- Closes a toy quadcopter's battery for good and holds it in the craft. A child must free it without tools and be unable to insert it reversed.
- Datum: centre of the lid's top face; z upward.
- Tray below, in ABS: 27.4 x 44 mm, corners 3.5 mm, wall 0.9 mm, rim at z −1.56.
- Craft's bay: 27.8 x 44.4 mm, entered from below. A niche at each end, 11.6 mm wide and centred on x 1, reaches y ±24.6 and ends at z −12. Its catch ledge, 5.6 mm wide, is at z −10.6.
- Sockets to leave open: 11 x 4.4 mm at (−6.2, 14.8); 7.5 x 2.45 mm at (6, 14.2). A lamp shines at (0.5, 19.1).
- Cell top at z −2, under a frame of 1.5 mm foam, 22 x 29 mm with sides 3 mm wide; the cell needs 1 mm to swell in the frame's window.
- Charging board, 25 x 9 mm, centred at y 16.4, top at z −5.1; pulled plugs must not lift it.
- Ground at z −26.2.
- 100,000 a year.

The latches are part of the lid, so the battery needs no springs or screws. ABS is springy enough for them and welds to the ABS tray. A flat rim would give the ultrasonic weld no point to start from, so two pointed ridges run all round under it: each 0.3 mm high, 0.42 mm wide at its foot and 0.06 mm at its tip, centred 0.26 and 0.64 mm in from the rim's outer edge. They melt into one bead 0.9 mm wide and 0.16 mm high, which joins the two; the lid sinks 0.14 mm as they do. The lid is drawn as moulded, so its ridges reach that far below the tray's rim.

Each latch is an arm 11 mm wide and 1.4 mm thick on a round bend, which spreads the strain at its root. Its barb catches 0.6 mm of ledge. The ribbed tab ends 6.7 mm below the bay, where fingers can pinch it. Slides in the mould form barb and ribs.

Both latches sit 1 mm to the same side. Turned round they would be 2 mm off their niches, which have only about 0.3 mm play.

The top is 0.9 mm thick and leaves 1.1 mm over the cell, for the squeezed foam and for the swelling inside its frame. Two pegs and two posts, 4.2 mm long, hold the charging board down on both sides of its sockets' centres. A 0.6 mm chamfer leads the lid into the bay.

The part in CadQuery (millimetres):

```python
"""Battery lid. Its top face lies at z -6.8 here: add 6.8 to get the brief's heights."""

import cadquery as cq

BOARD_T = 0.8
HEADER_AT = (-6.2, 14.8)
POLES = 4
HEADER_PITCH = 2.5
HEADER_W = 4.4
HEADER_L = POLES * HEADER_PITCH + 1
PACK_W, PACK_L, PACK_R = 27.4, 44, 3.5
PACK_TOP = -6.8
PACK_WALL = 0.9
PACK_PLAY = 0.2
PACK_DRAFT = 0.6  # degrees
LID_RIM, LID_LIP, LEAD_IN = 1.4, 0.8, 0.6
WELD_Z = PACK_TOP - LID_RIM
LATCH_X = 1  # off centre, so that the module goes in one way round only
LATCH_W, LATCH_GAP, LATCH_T, LATCH_TAPER, LATCH_TIP = 11, 1, 1.4, 0.2, -25.5
LATCH_FACE = PACK_L / 2 + LATCH_GAP + LATCH_T
BARB_W, BARB_Z, BARB_GRIP = 5, -17.2, 0.6
GRIP_RIBS, GRIP_RIB_OUT, GRIP_LIP_OUT = (-20.6, -22.4), 0.5, 1.2
CELL_START = -20.3
PROTECTION_HOLD = (11.8, 18)
PROTECTION_POST, PROTECTION_POST_W, PROTECTION_POST_L, POST_LEAD_IN = (12.3, 13.8), 0.9, 2, 0.3  # posts that hold the charging board down on the cell's side of its sockets' centres
PACK_SOCKET_H = 5
PROTECTION_Z = PACK_TOP - 0.1 - PACK_SOCKET_H - BOARD_T
USB_AT, USB_W, USB_T = (6, 14.2), 7.5, 2.45  # USB Micro-B, upright
CHARGE_LED_AT, CHARGE_LED_HOLE_D = (0.5, 19.1), 1.2


def rounded_rect(width, length, radius):
    """A centred rectangle with round corners."""
    return cq.Sketch().rect(width, length).vertices().fillet(radius).reset()


def bay_block(levels):
    """The battery module's plan, lofted through (height, growth) levels."""
    sections = [
        rounded_rect(PACK_W + 2 * grow, PACK_L + 2 * grow, PACK_R + grow).moved(cq.Location(cq.Vector(0, 0, z)))
        for z, grow in levels
    ]
    return cq.Workplane("XY").placeSketch(*sections).loft(ruled=True)


def latch():
    """A spring arm on a round bend, with its barb and a ribbed finger tab that ends in a lip."""
    root, bend_z, back = PACK_L / 2, WELD_Z - LATCH_GAP, LATCH_FACE - LATCH_T
    barb = LATCH_FACE + PACK_PLAY + BARB_GRIP
    ribs = [point for z in GRIP_RIBS for point in ((LATCH_FACE, z + 0.5), (LATCH_FACE + GRIP_RIB_OUT, z + 0.3), (LATCH_FACE + GRIP_RIB_OUT, z - 0.2), (LATCH_FACE, z - 0.5))]
    lip = [(LATCH_FACE, LATCH_TIP + 1.4), (LATCH_FACE + GRIP_LIP_OUT, LATCH_TIP + 1.1), (LATCH_FACE + GRIP_LIP_OUT, LATCH_TIP + 0.3), (LATCH_FACE + GRIP_LIP_OUT - 0.4, LATCH_TIP)]
    arm = (
        cq.Workplane("YZ")
        .moveTo(root, PACK_TOP)
        .radiusArc((LATCH_FACE, bend_z), LATCH_GAP + LATCH_T)
        .polyline([*ribs, *lip, (back + 1.5 * LATCH_TAPER, LATCH_TIP), (back + LATCH_TAPER, BARB_Z), (back, bend_z)], includeCurrent=True)
        .radiusArc((root, WELD_Z), -LATCH_GAP)
        .lineTo(root - PACK_WALL, WELD_Z)
        .lineTo(root - PACK_WALL, PACK_TOP)
        .close()
        .extrude(LATCH_W / 2, both=True)
    )
    # lead-in, draft and blunt corners
    side = [(LATCH_W / 2 - 1.2, LATCH_TIP), (LATCH_W / 2 - 0.2, LATCH_TIP + 1), (LATCH_W / 2, WELD_Z), (LATCH_W / 2, PACK_TOP - LEAD_IN), (LATCH_W / 2 - LEAD_IN, PACK_TOP)]
    outline = cq.Workplane("XZ").polyline(side + [(-x, z) for x, z in side[::-1]]).close().extrude(-PACK_L)
    hook = (
        cq.Workplane("YZ")
        .polyline([(LATCH_FACE, BARB_Z), (barb, BARB_Z), (barb, BARB_Z + 0.4), (LATCH_FACE, BARB_Z + 2.6)])
        .close()
        .extrude(BARB_W / 2, both=True)
    )
    return arm.intersect(outline).union(hook)


# The ultrasonic weld melts these two pointed ridges into one flat bead, as wide as the wall and 0.16 high
ridges_in = [0.26, 0.64]
ridge_w = 0.42
ridge_h = 0.3
ridge_tip = 0.06

ceiling, inside = PACK_TOP - PACK_WALL, (PACK_W - 2 * PACK_WALL - 0.1, PACK_L - 2 * PACK_WALL - 0.1, PACK_R - PACK_WALL)
lid = (
    cq.Workplane("XY", origin=(0, 0, WELD_Z))
    .placeSketch(rounded_rect(PACK_W, PACK_L, PACK_R))
    .extrude(LID_RIM)
    .faces(">Z")
    .edges()
    .chamfer(LEAD_IN)
)
for angle in (0, 180):
    lid = lid.union(latch().rotate((0, 0, 0), (0, 0, 1), angle).translate((LATCH_X, 0, 0)))

recess = (
    cq.Workplane("XY", origin=(0, 0, WELD_Z))
    .placeSketch(rounded_rect(*inside))
    .extrude(ceiling - WELD_Z, taper=25)
)
lid = lid.cut(recess)

for ridge_in in ridges_in:
    outer, inner = [
        bay_block([(WELD_Z, side * ridge_w / 2 - ridge_in), (WELD_Z - ridge_h, side * ridge_tip / 2 - ridge_in)])
        for side in (1, -1)
    ]
    lid = lid.union(outer.cut(inner))

# lips locate the lid for welding, at its ends only: nothing hard stands over the cell
lip_h = ceiling - (WELD_Z - LID_LIP)
gap_l = PROTECTION_HOLD[1] - 0.6 - CELL_START
lip_core = (
    cq.Workplane("XY", origin=(0, 0, ceiling))
    .placeSketch(rounded_rect(inside[0] - 2 * PACK_WALL, inside[1] - 2 * PACK_WALL, inside[2] - PACK_WALL))
    .extrude(-lip_h)
)
lips = (
    cq.Workplane("XY", origin=(0, 0, ceiling))
    .placeSketch(rounded_rect(*inside))
    .extrude(-lip_h)
    .cut(lip_core)
    .moveTo(0, CELL_START + gap_l / 2)
    .rect(PACK_W, gap_l)
    .cutBlind(-lip_h)
    .pushPoints([(-PACK_W / 2, CELL_START), (PACK_W / 2, CELL_START)])
    .rect(2 * PACK_R, PACK_R)
    .cutBlind(-lip_h)
)
lid = lid.union(lips)

# hold the protection board down
hold_h = ceiling - PROTECTION_Z - BOARD_T
for x in (-PROTECTION_HOLD[0], PROTECTION_HOLD[0]):
    lid = lid.union(
        cq.Workplane(obj=cq.Solid.makeCone(0.6, 0.55, hold_h, cq.Vector(x, PROTECTION_HOLD[1], ceiling), cq.Vector(0, 0, -1)))
    )

# keep it from tipping against the cell when a plug is pulled
posts = (
    cq.Workplane("XY", origin=(0, 0, ceiling))
    .pushPoints([(-PROTECTION_POST[0], PROTECTION_POST[1]), PROTECTION_POST])
    .rect(PROTECTION_POST_W, PROTECTION_POST_L)
    .extrude(-hold_h, taper=PACK_DRAFT)
    .faces("<Z")
    .edges("<X or >X")
    .chamfer(POST_LEAD_IN)
)
lid = lid.union(posts)

header_opening = (
    cq.Workplane("XY", origin=(*HEADER_AT, PACK_TOP))
    .rect(HEADER_L + 0.2, HEADER_W + 0.2)
    .extrude(-PACK_WALL)
)
usb_opening = (
    cq.Workplane("XY", origin=(*USB_AT, PACK_TOP))
    .placeSketch(rounded_rect(USB_W + 0.5, USB_T + 0.5, 0.3))
    .extrude(-PACK_WALL)
)
charge_led_hole = (
    cq.Workplane("XY", origin=(*CHARGE_LED_AT, PACK_TOP))
    .circle(CHARGE_LED_HOLE_D / 2)
    .extrude(-PACK_WALL)
)
lid = lid.cut(header_opening).cut(usb_opening).cut(charge_led_hole)

result = lid
```
